A raised blue accent is wanted on the left rear corner of a robot's white body. From the middle of the floor under the robot, with x to its left, y to the rear and z up, the body's rear slope runs from y 209, z 1,218 down to y 378, z 925, measured at x 268, where a seam lies. From there outward the surface falls away by 3 degrees, and it rounds with 27 mm into the side face at x 345. A 34 mm radius joins slope and rear face.

The accent must lie close on this surface between seam and side face, stand no more than 35 mm off the slope, and offer no edge to catch a sleeve. Hands will pull at it with 120 N. Two a year.

The underside has to fit a surface that slopes, tapers and rounds at once. For two pieces a year I print it in PA12 and let the body's own shape cut the underside, so it beds down all over and can be bonded. Then it is sanded and painted.

The outside is a teardrop, a body of revolution 50 mm across. Its axis runs down the slope at x 319, so it reaches from x 294 to 344 and clears both seam and side face. The round end is at the bottom. The axis tilts by 4 degrees, so the tail sinks into the slope toward the top.

Left alone, the tail would run out to a feather edge that neither prints nor survives sanding. I end it in a 13 mm radius, where it is still about 3 mm thick, for an overall length of 166 mm. Sanding rounds the edge of that small step.

The part in FreeCAD (millimetres):

```python
"""Left blister."""

from math import asin, cos, radians, sin, sqrt, tan

import FreeCAD as App
import Part
from FreeCAD import Vector

DRAFT = 3
SEAM = 1
BODY_X, SEAM_X, BODY_EDGE = 345, 267, 27
BODY_Z1, BODY_REAR = 1218, 378
SLOPE = 30
SLOPE_Z0 = 925
SLOPE_Y0 = BODY_REAR - (BODY_Z1 - SLOPE_Z0) * tan(radians(SLOPE))
BLISTER_X, BLISTER_DOWN, BLISTER_R, BLISTER_L, BLISTER_TILT = 319, 296, 25, 170, 4
BLISTER_TIP, BLISTER_TIP_R = 141, 13  # its tip ends blunt and round, where it would run out to nothing
SLOPE_FRAME = App.Placement(Vector(0, SLOPE_Y0, BODY_Z1), App.Rotation(Vector(1, 0, 0), SLOPE - 90))  # y runs down the slope, z out of it


def side_form():
    """The drafted slope of the side shell with its rounded edge, in the slope's frame."""
    depth = 80
    x0 = SEAM_X + SEAM
    drop = (BODY_X - x0) * tan(radians(DRAFT))
    length = (BODY_Z1 - SLOPE_Z0) / cos(radians(SLOPE))
    section = Part.makePolygon([
        Vector(x0, 0, 0), Vector(BODY_X, 0, -drop), Vector(BODY_X, 0, -depth), Vector(x0, 0, -depth), Vector(x0, 0, 0)])
    form = Part.Face(section).extrude(Vector(0, length, 0))
    corner = Vector(BODY_X, length / 2, -drop)
    edges = [e for e in form.Edges if e.CenterOfMass.distanceToPoint(corner) < 0.01]
    return form.makeFillet(BODY_EDGE, edges)


def make_left_blister():
    """The blue teardrop on the rear corner of the side shell."""
    place = App.Placement(Vector(BLISTER_X, BLISTER_DOWN, 0), App.Rotation(Vector(1, 0, 0), BLISTER_TILT))

    # the flank leaves the round head straight along the axis
    narrowing = BLISTER_R - 3
    flank_r = (narrowing ** 2 + BLISTER_L ** 2) / (2 * narrowing)
    half = asin(BLISTER_L / flank_r) / 2
    top = Vector(0, BLISTER_R, 0)
    side = Vector(BLISTER_R, 0, 0)
    end = Vector(3, -BLISTER_L, 0)
    foot = Vector(0, -BLISTER_L, 0)
    profile = Part.Wire([
        Part.Arc(top, Vector(BLISTER_R / sqrt(2), BLISTER_R / sqrt(2), 0), side).toShape(),
        Part.Arc(side, Vector(BLISTER_R - flank_r * (1 - cos(half)), -flank_r * sin(half), 0), end).toShape(),
        Part.LineSegment(end, foot).toShape(),
        Part.LineSegment(foot, top).toShape(),
    ])
    blister = Part.Face(profile).revolve(Vector(0, 0, 0), Vector(0, 1, 0), 360)

    tip_y = BLISTER_TIP_R - BLISTER_TIP
    waste = Part.makeBox(2 * BLISTER_R, tip_y + BLISTER_L + 1, 2 * BLISTER_R, Vector(-BLISTER_R, -BLISTER_L - 1, -BLISTER_R))
    waste = waste.cut(Part.makeCylinder(BLISTER_TIP_R, 2 * BLISTER_R + 2, Vector(0, tip_y, -BLISTER_R - 1)))
    blister = blister.cut(waste)

    blister = blister.transformed(place.toMatrix()).cut(side_form())
    return blister.transformed(SLOPE_FRAME.toMatrix())


result = make_left_blister()
Part.show(result)
```
